Each of a chest freezer's two lid hinges is screwed to a rear wall of only 0.5 mm steel with foam behind it. This part lies against the wall's inside and gives the screws something to hold.

Datum: the lid's pivot axis, at the hinge's centre and 28 behind the wall's outside; x sideways, z up, in mm.

- Hinge base: 39 wide, down to z -120, with four 4.8 mm tapping screws at (±9, -48) and (±9, -85).
- Hinge cover: 57 wide, but 88 over its two ears, which reach from z -126 to -154 and take two 4.2 mm tapping screws at (±37, -140).
- Worst load: a push on the open lid tips the base about its lower edge with 26 Nm. This pulls its top off the wall, with about 145 N on each upper screw.
- It must stay in place until the foam has set.
- 200,000 are needed a year.

A tapping screw needs at least one full thread in metal, which 0.5 mm sheet cannot give. A flat plate of 2 mm galvanised steel does. It needs no bends, so a compound die can blank and pierce it in one stroke.

The outline is 100 × 140 mm with 4 mm corners, from z -36 to -176. It takes in all six screws and spreads their pull over the wall and the foam.

The pilot holes are 3.8 mm for the base screws and 3.3 mm for the cover screws. Two 3.1 mm holes at (±40, -50) take rivets that hold the plate to the wall before foaming. They stand outside both base and cover, so the rivet heads are in nobody's way.

CAD program (FreeCAD, mm):

```python
"""Hinge plate."""

import FreeCAD as App
import Part
from FreeCAD import Vector

SHEET = 0.5
PIVOT_OUT = 28
HINGE_T = 2
BASE_SCREWS = [(x, z) for x in (-9, 9) for z in (-48, -85)]
COVER_SCREWS = [(x, -140) for x in (-37, 37)]
HINGE_PLATE_Z, HINGE_PLATE_W, HINGE_PLATE_H, PLATE_RIVETS = -106, 100, 140, [(x, -50) for x in (-40, 40)]
PILOT = {2.9: 2.3, 4.2: 3.3, 4.8: 3.8}  # for tapping screws
RIVET_HOLE = 3.1

back = -(PIVOT_OUT + SHEET)

plate = Part.makeBox(
    HINGE_PLATE_W,
    HINGE_T,
    HINGE_PLATE_H,
    Vector(-HINGE_PLATE_W / 2, back - HINGE_T, HINGE_PLATE_Z - HINGE_PLATE_H / 2),
)
corners = [e for e in plate.Edges if abs(e.tangentAt(e.FirstParameter).y) > 0.99]
plate = plate.makeFillet(4, corners)

for places, d in (BASE_SCREWS, PILOT[4.8]), (COVER_SCREWS, PILOT[4.2]), (PLATE_RIVETS, RIVET_HOLE):
    holes = [Part.makeCylinder(d / 2, HINGE_T, Vector(x, back, z), Vector(0, -1, 0)) for x, z in places]
    plate = plate.cut(holes)

result = plate
Part.show(result)
```
